Between the contact plate and the heat sink of a thermo shaker lie two Peltier modules. The space left around them needs insulation, because heat that leaks back there is lost. Datum: the plate's centre. The plate is 98 x 60 mm with 14 mm corners. The modules, 40 x 40 x 3.6 mm, are centred at x ±25.2 and set the gap. Their leads leave toward the front (-y), and a thermal cut-out's leads run out there too. M3 clamp screws cross the gap at (±25.2, ±24). The plate runs from 10 to 100 °C, and dew can form when it is cold. The part must not hold the plate off the modules, and it should stay in place on the sink while the stack is built. We make 2,000 machines a year with one in each.

Soft closed-cell silicone foam suits the gap: it insulates, stands 100 °C and does not soak up dew. I take it 5 mm thick. The modules squeeze it to 3.6 mm, or by 28 %, so it fills the height and still gives way to them. Self-adhesive backing fixes it to the sink during assembly.

The outline follows the plate at the back and sides, and stops at y -20, level with the modules' front. The strip ahead of that stays free for leads and the front screws.

Both windows are 40.4 mm wide and open toward the front, so the gasket is a comb with three legs that never crosses a lead. A 6 mm notch behind each window clears the rear clamp screw.

It is cut on a steel-rule die. The middle leg is 10 mm wide and the outer ones 3.6 mm. The narrowest web, 2.8 mm, is at the rounded rear corners, and needs care when the foam is peeled and laid.

The part in FreeCAD (millimetres):

```python
"""Gasket."""

import FreeCAD as App
import Part
from FreeCAD import Vector

PLATE, PLATE_R, PELTIER, GASKET_D, GASKET_T = (98, 60, 10), 14, (40, 3.6), 50, 5
FIN_PITCH = 7.2
PELTIER_X = 3.5 * FIN_PITCH
CLAMPS = [(i * PELTIER_X, j * 24) for i in (-1, 1) for j in (-1, 1)]


def gasket_flat():
    """Its windows open toward the front, where the modules' leads leave."""
    window, screw_y = PELTIER[0] + 0.4, CLAMPS[-1][1]
    flat = Part.makeBox(PLATE[0], PLATE[1], GASKET_T, Vector(-PLATE[0] / 2, -PLATE[1] / 2, 0))
    corners = [e for e in flat.Edges if e.BoundBox.ZLength > GASKET_T / 2]
    flat = flat.makeFillet(PLATE_R, corners)
    flat = flat.common(
        Part.makeBox(2 * PLATE[0], GASKET_D, GASKET_T, Vector(-PLATE[0], PLATE[1] / 2 - GASKET_D, 0))
    )
    slot = 2 * (screw_y + 2) - window
    for x in (-PELTIER_X, PELTIER_X):
        flat = flat.cut(
            Part.makeBox(window, GASKET_D, GASKET_T + 2, Vector(x - window / 2, window / 2 - GASKET_D, -1))
        )
        flat = flat.cut(
            Part.makeBox(6, slot, GASKET_T + 2, Vector(x - 3, window / 2 - slot / 2, -1))
        )
    return flat.removeSplitter()


result = gasket_flat()
Part.show(result)
```
